- Job: rear cover of a reception robot's flared base. It comes off for the battery and carries the rear fittings.
- Datum: floor, under the column's axis.
- Neighbours, flush all round: front skirt, ending 50 mm behind the datum; side covers, from 170 mm out on each side; torso above a gap that starts at 353 mm. The hem is 20 mm up and reaches 295 mm back.
- M4 threads behind the skin: 163 mm out on both sides at 160 mm height, and in the middle at 124 mm.
- Fittings to carry: two M6 charging contacts, 30 mm to each side at 60 mm height; 16 mm fittings in the middle at 60 mm, 28 mm to each side at 150 mm, and 45 mm to each side at 325 mm.
- Indoors; knocks from shoes and trolleys, spilt drinks.
- 60 a year.

The skin must run on into three neighbours without a step. I therefore form it from ABS sheet over a tool shaped like the whole skirt and saw out the tail, so that its surface matches theirs. At 60 a year a mould wouldn't pay, and a print this large would be dear. The wall is 3 mm.

The saw cuts leave 0.8 mm seams. The side seams cross the curved wall at a slant, which would leave feather edges, so the inside is routed back there to a land of 0.8 mm.

All holes are drilled square to the skin in one jig, because formed sheet shrinks unevenly: 6.6 mm for the contacts, 16.5 mm for the five fittings and 5.5 mm for the three M4 screws. The screws have 0.75 mm of play all round, so the seams can be evened out before tightening. With only three screws, the battery is quickly reached.

CAD program (FreeCAD, mm):

```python
"""Skirt tail."""

import math

import FreeCAD as App
import Part
from FreeCAD import Vector

FAR = 2000
CLEAR = {2: 2.4, 2.5: 2.9, 3: 3.4, 4: 4.5, 5: 5.5, 6: 6.6, 8: 9}
FORMED_WALL = 3.0
SEAM = 0.2
HEM_Z = 20
SKIRT_TOP = 353
LOBE_SEAM_X = 170
HEM = [(0, -206, 0), (45, -213, 0.1), (90, -229, 0.35), (135, -245, 0.7), (175, -254, 0.95), (215, -255, 1), (255, -241, 1), (283, -207, 1), (292, -160, 1), (280, -100, 0.9),
       (255, -40, 0.75), (230, 20, 0.65), (205, 85, 0.65), (183, 150, 0.8), (163, 215, 0.95), (128, 270, 1), (66, 292, 1), (0, 295, 1)]  # rear lobe
SKIRT_ROWS = [(5, 1.012, 1.007), (20, 1, 1), (55, 0.94, 0.975), (90, 0.83, 0.91), (125, 0.68, 0.77), (160, 0.52, 0.58), (200, 0.35, 0.37), (245, 0.19, 0.19),
              (300, 0.06, 0.06), (353, 0, 0), (370, -0.012, -0.012)]
WAIST = (138, 117, 117, 2.2)
TAIL_SEAM_Y, TAIL_SCREWS = 50, [(163, 160), (-163, 160), (0, 124)]  # the tail of the skirt comes off for the battery
SEAM_LAND = 0.8  # between lobe and tail the seam crosses the wall at a slant, and both edges are cut back to this thickness
SKIRT_RIB_X = (LOBE_SEAM_X - 12, LOBE_SEAM_X + 12)
CONTACT_XS = (-30, 30)
CONTACT_Z = 60
FITTING_Z = 150
FITTING_X = 28
FITTING_D = 16
REAR_SONAR_XS, REAR_SONAR_Z = (-45, 45), 325


def blended(rows, places):
    """Rows at the given places (first column), on curves that pass through the given rows and never overshoot them."""
    rates = [[(v - u) / (b[0] - a[0]) for u, v in zip(a, b)] for a, b in zip(rows, rows[1:])]
    slopes = [rates[0]]
    for a, b in zip(rates, rates[1:]):
        slopes.append([2 * p * q / (p + q) if p * q > 0 else 0 for p, q in zip(a, b)])
    slopes.append(rates[-1])
    out = []
    for place in places:
        k = min(max(sum(r[0] <= place for r in rows) - 1, 0), len(rows) - 2)
        h = rows[k + 1][0] - rows[k][0]
        t = (place - rows[k][0]) / h
        out.append([(1 + 2 * t) * (1 - t) ** 2 * a + t * (1 - t) ** 2 * h * p + t * t * (3 - 2 * t) * b + t * t * (t - 1) * h * q
                    for a, b, p, q in zip(rows[k], rows[k + 1], slopes[k], slopes[k + 1])])
    return out


def run_along(line):
    """The distance along a polyline at each of its points."""
    run = [0.0]
    for a, b in zip(line, line[1:]):
        run.append(run[-1] + math.dist(a, b))
    return run


def even(rows, count):
    """So many rows at even steps along the outline."""
    run = run_along([r[:2] for r in rows])
    return [r[1:] for r in blended([(s, *r) for s, r in zip(run, rows)], [run[-1] * k / (count - 1) for k in range(count)])]


def spaced(line, count):
    """Points that divide a fine polyline into equal steps."""
    run = run_along(line)
    points, i = [], 0
    for k in range(count + 1):
        s = run[-1] * k / count
        while i < len(run) - 2 and run[i + 1] <= s:
            i += 1
        points.append(tuple(u + (v - u) * (s - run[i]) / (run[i + 1] - run[i]) for u, v in zip(line[i], line[i + 1])))
    return points


def arch(half, depth, full):
    """Half of a rounded outline, from (half, 0) over (0, depth) to (-half, 0)."""
    points = []
    for turn in (math.pi * k / 360 for k in range(361)):
        reach = (abs(math.cos(turn)) ** full + abs(math.sin(turn)) ** full) ** (-1 / full)
        points.append((half * reach * math.cos(turn), depth * reach * math.sin(turn)))
    return points


def ring(z, half, front, back, full, count=12):
    """A closed section, anticlockwise from the middle of the back."""
    points = [(x, y, z) for x, y in spaced(arch(half, back, full), count)[:-1]] + [(-x, -y, z) for x, y in spaced(arch(half, front, full), count)[:-1]]
    return points[count // 2:] + points[:count // 2]


def skin(rings, wall=0.0):
    """A smooth solid through rising rings of points, or the room that lies a wall inside it."""
    grid, wires = [[Vector(*p) for p in r] for r in rings], []
    for i, row in enumerate(grid):
        below, above, n, points = grid[max(i - 1, 0)], grid[min(i + 1, len(grid) - 1)], len(row), []
        for j, p in enumerate(row):
            before, after = row[j - 1], row[(j + 1) % n]
            points.append(p - (after - before).cross(above[j] - below[j]).normalize() * wall)
        if i in (0, len(grid) - 1):
            level = sum(p.z for p in points) / n
            points = [Vector(p.x, p.y, level) for p in points]
        curve = Part.BSplineCurve()
        curve.interpolate(Points=points, PeriodicFlag=True, Parameters=[float(k) for k in range(n + 1)])
        wires.append(Part.Wire([curve.toShape()]))
    return Part.makeLoft(wires, True, False, False, 8)


def skirt_section(z, count=56):
    left = even([(-HEM[1][0], *HEM[1][1:]), *HEM, (-HEM[-2][0], *HEM[-2][1:])], 400)
    left = [HEM[0], *(p for p in left if p[0] > 0.5), HEM[-1]]
    hem = spaced([(-x, y, swell) for x, y, swell in left[:0:-1]] + left, count)[:-1]
    _, between, over = blended(SKIRT_ROWS, [z])[0]
    shares = [between + (over - between) * swell for _, _, swell in hem]
    return [(w[0] + (h[0] - w[0]) * s, w[1] + (h[1] - w[1]) * s, z) for w, h, s in zip(ring(z, *WAIST, count // 2), hem, shares)]


def skirt_body(wall=0.0):
    low, high = SKIRT_ROWS[0][0], SKIRT_ROWS[-1][0]
    return skin([skirt_section(low + (high - low) * k / 25) for k in range(26)], wall)


def spot(section, z, on):
    """The point of a shell at height z, where on(x, y) passes through 0, and the direction outward from there."""
    def crossing(height):
        line = section(height)
        a, b = next((a, b) for a, b in zip(line, line[1:]) if on(*a[:2]) * on(*b[:2]) <= 0)
        share = on(*a[:2]) / (on(*a[:2]) - on(*b[:2]))
        return Vector(a[0] + (b[0] - a[0]) * share, a[1] + (b[1] - a[1]) * share, height), Vector(b[0] - a[0], b[1] - a[1], 0).normalize()
    at, across = crossing(z)
    return at, across.cross(crossing(z + 2)[0] - crossing(z - 2)[0]).normalize()


def tail_spot(x, z):
    """On the tail of the skirt."""
    def section(h):
        points = skirt_section(h, 600)
        return points[-150:] + points[:150]
    return spot(section, z, lambda u, v: u - x)


TAIL_SPOTS = [tail_spot(x, z) for x, z in TAIL_SCREWS]
CONTACTS, FITTINGS = [tail_spot(x, CONTACT_Z) for x in CONTACT_XS], [tail_spot(x, FITTING_Z) for x in (-FITTING_X, FITTING_X)]
REAR_SONARS, DOCK_EYE = [tail_spot(x, REAR_SONAR_Z) for x in REAR_SONAR_XS], tail_spot(0, CONTACT_Z)


def through_shell(place, d):
    at, outward = place
    return Part.makeCylinder(d / 2, FORMED_WALL + 4, at + outward, outward * -1)


TAIL_BORES = [through_shell(s, d) for spots, d in ((CONTACTS, CLEAR[6]), ([*FITTINGS, *REAR_SONARS, DOCK_EYE], FITTING_D + 0.5), (TAIL_SPOTS, CLEAR[5])) for s in spots]


def skirt_arch(x, room):
    """The section at x of the room inside the skirt, extruded along x to both sides."""
    beyond = room.common(Part.makeBox(FAR, 2 * FAR, 2 * FAR, Vector(x, -FAR, -FAR)))
    face = [f for f in beyond.Faces if abs(f.CenterOfMass.x - x) < 1e-4][0]
    reach = 2 * (SKIRT_RIB_X[1] - SKIRT_RIB_X[0])
    return face.translated(Vector(-reach, 0, 0)).extrude(Vector(2 * reach, 0, 0))


room = skirt_body(FORMED_WALL)
feather = skirt_arch(LOBE_SEAM_X - 2 * SEAM - SEAM_LAND, room)

half_width = LOBE_SEAM_X - 2 * SEAM
limits = Part.makeBox(2 * half_width, FAR, SKIRT_TOP - HEM_Z, Vector(-half_width, TAIL_SEAM_Y + 2 * SEAM, HEM_Z))
tail = skirt_body().common(limits).cut(room)
tail = tail.cut(feather).cut(feather.mirror(Vector(0, 0, 0), Vector(1, 0, 0)))
for bore in TAIL_BORES:
    tail = tail.cut(bore)

result = tail
Part.show(result)
```
